A robot's wires must get from its turret into the rotating lower arm. Your part is the fixed, hollow bridge between them. Origin on the shoulder axis, in the turret's seating plane; z points away from the robot.

- Turret: a flat boss, 77 mm across, at (-105, -74), with a 44 mm hole. Four M6 threads on a 58 mm circle, at 80° and every 90° from there; two 5 mm pins on a 56 mm circle, at 35° and 215°.
- Lower arm: its hub turns about the origin, its face at z = -2. A lip seal in it runs on a steel ring that you carry: bore 74 mm, 13 mm long, concentric with the axis.
- The harness, 12 mm thick, turns across from the boss and enters the hub along the axis. It needs a clip before it does.
- A flanged cover, which follows your outline, closes the outside.

Air at 0.04 MPa inside, solvent outside. 200 a year.

This is a deep, closed trough with bosses, so I sand-cast it in A356 and mill both faces.

It bolts only to the turret, 128 mm from the shoulder axis, and the hub turns freely under its other end. Air pressure on the 80 mm seal pushes that end away with 0.04 MPa × 50 cm² = 200 N, or 26 N m at the boss. A body 78 mm high on a 10 mm floor hardly notices, and each M6 screw sees under 1 kN. The height also gives the harness room to turn twice.

A spigot of 73.9 mm carries the steel ring, bonded in the 0.1 mm gap. The two pin holes put it on the axis. Its 64 mm bore lets the wires through.

At the boss, a face groove takes an O-ring outside the screws' circle, so the screws need no seals. The 12 mm rim has six M4 threads for the cover. A pillar, 30 mm high from the floor, holds the harness clip.

The model, in CadQuery:

```python
"""Shoulder cable arm."""

import math
import cadquery as cq

SHOULDER = (200, 310)  # forward of the swing axis, above the mounting face
DRAFT = 1.2
GROOVE_W = 2
CENTRE = (0, 0)
PITCH = {4: 0.7, 5: 0.8}


def polar(r, angle, at=CENTRE):
    return at[0] + r * math.cos(math.radians(angle)), at[1] + r * math.sin(math.radians(angle))


def ring_of(pcd, count, start=0, at=CENTRE):
    return [polar(pcd / 2, start + 360 * k / count, at) for k in range(count)]


def link(a, ra, b, rb, bottom, top, spread):
    """Two circles and their tangents, as a drafted solid: the radii hold at the top and grow by the spread at the bottom."""
    along = math.degrees(math.atan2(b[1] - a[1], b[0] - a[0]))
    side = math.degrees(math.acos((ra - rb) / math.dist(a, b)))
    height = top - bottom

    def sector(at, r, start, angle):
        out = cq.Vector(*polar(1, start), 0)
        return (
            cq.Workplane(cq.Plane((*at, bottom), out, out.cross(cq.Vector(0, 0, 1))))
            .polyline([(0, 0), (r + spread, 0), (r, height), (0, height)])
            .close()
            .revolve(angle, (0, 0, 0), (0, 1, 0))
        )

    def corners(grow, level):
        points = [
            a,
            polar(ra + grow, along - side, a),
            polar(rb + grow, along - side, b),
            b,
            polar(rb + grow, along + side, b),
            polar(ra + grow, along + side, a),
        ]
        return [cq.Vector(*p, level) for p in points]

    low, high = corners(spread, bottom), corners(0, top)
    sides = [[low[i - 1], low[i], high[i], high[i - 1]] for i in range(len(low))]
    faces = [cq.Face.makeFromWires(cq.Wire.makePolygon(p, close=True)) for p in (low, high, *sides)]
    middle = cq.Workplane(obj=cq.Solid.makeSolid(cq.Shell.makeShell(faces)))
    return middle.union(sector(a, ra, along + side, 360 - 2 * side)).union(sector(b, rb, along - side, 2 * side))


def tapped(level, points, m, depth):
    """Cutters for threads that go down from a level, each with its drilled core."""
    core = round(m - PITCH[m] + 0.001, 1) / 2
    drill_depth = depth + math.ceil(3 * PITCH[m])
    tip = core * math.tan(math.radians(20))
    cutter = (
        cq.Workplane("XZ")
        .polyline([(0, 0), (m / 2, 0), (m / 2, -depth), (core, -depth), (core, -drill_depth), (0, -drill_depth - tip)])
        .close()
        .revolve(360, (0, 0, 0), (0, 1, 0))
        .val()
    )
    return cq.Workplane("XY", origin=(0, 0, level)).pushPoints(points).eachpoint(lambda loc: cutter.moved(loc), True)


TURRET_DUCT = (95, 236)
DUCT_BOLTS, DUCT_DOWELS = 58, 56
DUCT_R, DUCT_FAR_R = 59, 49
DUCT_FAR = (TURRET_DUCT[0] - SHOULDER[0], TURRET_DUCT[1] - SHOULDER[1])
DUCT_DEPTH = 78
DUCT_HOLE = 42
DUCT_PILLAR = 40
DUCT_FLOOR = 10
DUCT_RIM = 12
DUCT_SPIGOT = 13
DUCT_BORE = 64
DUCT_FOOT_R = 66
TRACK_BORE = 74
DUCT_PILOT = TRACK_BORE - 0.1


def duct_taps(along):
    middle, inset = (DUCT_FAR[0] * 0.42, DUCT_FAR[1] * 0.42), DUCT_RIM / 2
    r = DUCT_R + (DUCT_FAR_R - DUCT_R) * 0.42 - inset
    points = [polar(DUCT_R - inset, along + a) for a in (135, 225)]
    points += [polar(r, along + a, middle) for a in (-85, 85)]
    points += [polar(DUCT_FAR_R - inset, along + a, DUCT_FAR) for a in (-50, 50)]
    return tapped(DUCT_DEPTH, points, 4, 10)


along = math.degrees(math.atan2(DUCT_FAR[1], DUCT_FAR[0]))
clip = polar(13, along - 90, polar(72, along))
bolts = ring_of(DUCT_BOLTS, 4, 80, DUCT_FAR)
dowels = ring_of(DUCT_DOWELS, 2, 35, DUCT_FAR)

# drafted body
spread = DUCT_DEPTH * math.tan(math.radians(DRAFT))
body = link(CENTRE, DUCT_R, DUCT_FAR, DUCT_FAR_R, 0, DUCT_DEPTH, spread)

# round foot, with a cast fillet along the inside corners where it meets the body
foot_profile = (
    cq.Sketch()
    .polygon([(0, 0), (DUCT_FOOT_R, 0), (DUCT_FOOT_R - 0.5, 5), (DUCT_R - 3, 34), (0, 34), (0, 0)])
    .vertices(cq.selectors.NearestToPointSelector((DUCT_FOOT_R - 0.5, 5, 0)))
    .fillet(4)
)
foot = cq.Workplane("XZ").placeSketch(foot_profile).revolve(360, (0, 0, 0), (0, 1, 0))
shells = [body.val().Shells()[0], foot.val().Shells()[0]]


def in_corner(edge):
    middle = cq.Vertex.makeVertex(*edge.positionAt(0.5).toTuple())
    return all(middle.distance(shell) < 0.01 for shell in shells)


arm = body.union(foot).edges().filter(in_corner).fillet(8)

# cavity
narrowing = (DUCT_DEPTH - DUCT_FLOOR) * math.tan(math.radians(1.5))
cavity = (
    link(CENTRE, DUCT_R - DUCT_RIM, DUCT_FAR, DUCT_FAR_R - DUCT_RIM, DUCT_FLOOR, DUCT_DEPTH, -narrowing)
    .faces("<Z")
    .edges()
    .fillet(3)
)
arm = arm.cut(cavity)

# pillar for the harness clip
pillar_h = DUCT_PILLAR - DUCT_FLOOR
pillar = cq.Solid.makeCone(
    6 + pillar_h * math.tan(math.radians(3)), 6, pillar_h, cq.Vector(*clip, DUCT_FLOOR), cq.Vector(0, 0, 1)
)
arm = arm.union(cq.Workplane(obj=pillar))

# it carries the track of the hub's seal
spigot = cq.Workplane("XY").circle(DUCT_PILOT / 2).extrude(-DUCT_SPIGOT).faces("<Z").edges().chamfer(1)
arm = arm.union(spigot)

# cable openings
arm = arm.cut(
    cq.Workplane("XY", origin=(0, 0, -DUCT_SPIGOT)).circle(DUCT_BORE / 2).extrude(DUCT_SPIGOT + DUCT_FLOOR)
)
arm = arm.cut(cq.Workplane("XY").pushPoints([DUCT_FAR]).circle(DUCT_HOLE / 2).extrude(DUCT_FLOOR))

# bolts with their spot faces, and dowels
arm = arm.cut(cq.Workplane("XY").pushPoints(bolts).circle(6.6 / 2).extrude(DUCT_FLOOR))
arm = arm.cut(
    cq.Workplane("XY", origin=(0, 0, DUCT_FLOOR - 2)).pushPoints(bolts).circle(11 / 2).extrude(DUCT_DEPTH - DUCT_FLOOR + 2)
)
arm = arm.cut(cq.Workplane("XY").pushPoints(dowels).circle(5 / 2).extrude(DUCT_FLOOR))

# A face groove for an O-ring of that bore and a cord of 1.5.
groove = cq.Workplane("XY").center(*DUCT_FAR).circle(67 / 2 + GROOVE_W).circle(67 / 2).extrude(1.15)
arm = arm.cut(groove)

# threads in the rim and in the pillar
arm = arm.cut(duct_taps(along))
arm = arm.cut(tapped(DUCT_PILLAR, [clip], 5, 9))

result = arm
```
